Above a hammer mill's chamber, a short neck leads the feed down from the inlet flange. Two long side plates, 300 mm apart, already exist; your part closes the neck at each end. That makes 40 a year.

Distances are x from the chamber's middle and z from the base's underside. The 20 mm end wall stands at x = 770 to 790, with its top at z = 1,775. The flange's underside lies at z = 1,835. Its M10 threads run right through at x = 783, 60 mm to each side of the middle. Wear lining covers the wall's inside up to z = 1,753.

A vane 1,514 mm long is lowered between the two ends at assembly.

Feeder and chute put about 9 kN on the flange; assume that one end may carry half. Dry wood falls past, and the joint must hold 3 kPa of suction.

The obvious place for this plate is on top of the wall, but there it would stand under the flange's M10 threads at x = 783. I set it against the wall's inner face instead, at x = 760 to 770, where taps and screw ends pass behind it.

It is a plain rectangle, 300 x 80 x 10 mm, laser-cut from S235. The width fills the gap between the side plates. The height takes it from the flange down to z = 1,755, so it laps the wall by 20 mm for a weld and ends 2 mm above the lining.

The thickness is bounded by the vane: with 10 mm plates, 1,520 mm remain between the ends, 3 mm more than the vane at each side. Strength doesn't decide it, since 4,500 / (300 x 10) = 1.5 MPa.

The plate is welded in and has no lining of its own, so wear here means a repair by welding.

The model, in CadQuery:

```python
"""Neck end, drawn flat: X runs across the neck from its middle, Y is the height above the base's underside (the brief's z), and Z is the thickness, from the wall's inner face toward the chamber's middle."""

import cadquery as cq

PLATE_T = 10
ROOF_Z = 1775
THROAT_Y = 150
NECK_LAP = 20
INLET_Z = 1845

v0, v1 = ROOF_Z - NECK_LAP, INLET_Z - PLATE_T

result = (
    cq.Workplane("XY")
    .center(0, (v0 + v1) / 2)
    .rect(2 * THROAT_Y, v1 - v0)
    .extrude(PLATE_T)
)
```
